A handbrake's pull rod hangs between two cranks, and this pin joins them. The cranks are hardened, 3.5 mm thick and 4.3 mm apart, with 8.2 mm holes. The rod's flattened eye lies between them, 3.2 mm thick, also with an 8.2 mm hole.

The rod pulls with up to 4.1 kN, and the joint turns about 38 degrees at every use. The cranks must stay free to move.

The pin is fitted from one side when the lever is otherwise complete, so there is no backing for a press or a hammer. A rubber boot then closes round the joint and leaves 10 mm on each side of the middle plane. Some salt damp may get in. One is needed per lever, 30,000 a year.

With no backing for a rivet tool, the pin gets a head at one end and a groove for a snap-on clip, DIN 6799 size 7, at the other.

The cranks measure 11.3 mm over their outer faces. The groove starts 11.5 mm from the head, so 0.2 mm of play keeps them free. It is 0.95 mm wide and 7 mm in diameter, with 1.5 mm of pin beyond it. The head is 12 mm across and only 2 mm high, and both ends stay within 8.3 mm of the middle plane, clear of the boot.

At 8 mm diameter the shear is low: 2050 N / 50 mm² = 41 MPa in each section. Wear matters more, since the eye bears with 4100 / (8 × 3.2) = 160 MPa while it turns. The pin is therefore cold headed from 16MnCr5 and case-hardened, with the groove rolled in. It is zinc plated, then baked to drive out hydrogen.

CAD program (CadQuery, mm):

```python
"""Rod pin. z = 0 is the underside of the head, 5.65 mm from the joint's middle plane; the shank points to -z."""

import cadquery as cq

PLATE, CRANK_T = 4, 3.5  # the ratchet plate that lies between the cranks, above the rod's eye; each crank
PLAY = 0.2
PIN_D = 8
CRANK_Z = PLATE / 2 + 0.15
PIN_HEAD, PIN_GROOVE = (12, 2), (7, 0.95)  # groove for an E-clip DIN 6799 7
PIN_GRIP = 2 * (CRANK_Z + CRANK_T) + PLAY
PIN_L = PIN_GRIP + PIN_GROOVE[1] + 1.5

head = cq.Workplane("XY").circle(PIN_HEAD[0] / 2).extrude(PIN_HEAD[1])
shank = cq.Workplane("XY").circle(PIN_D / 2).extrude(-PIN_L)
groove = (
    cq.Workplane("XY")
    .workplane(offset=-PIN_GRIP - PIN_GROOVE[1])
    .circle(PIN_HEAD[0] / 2)
    .circle(PIN_GROOVE[0] / 2)
    .extrude(PIN_GROOVE[1])
)
pin = head.union(shank).cut(groove)

result = pin
```
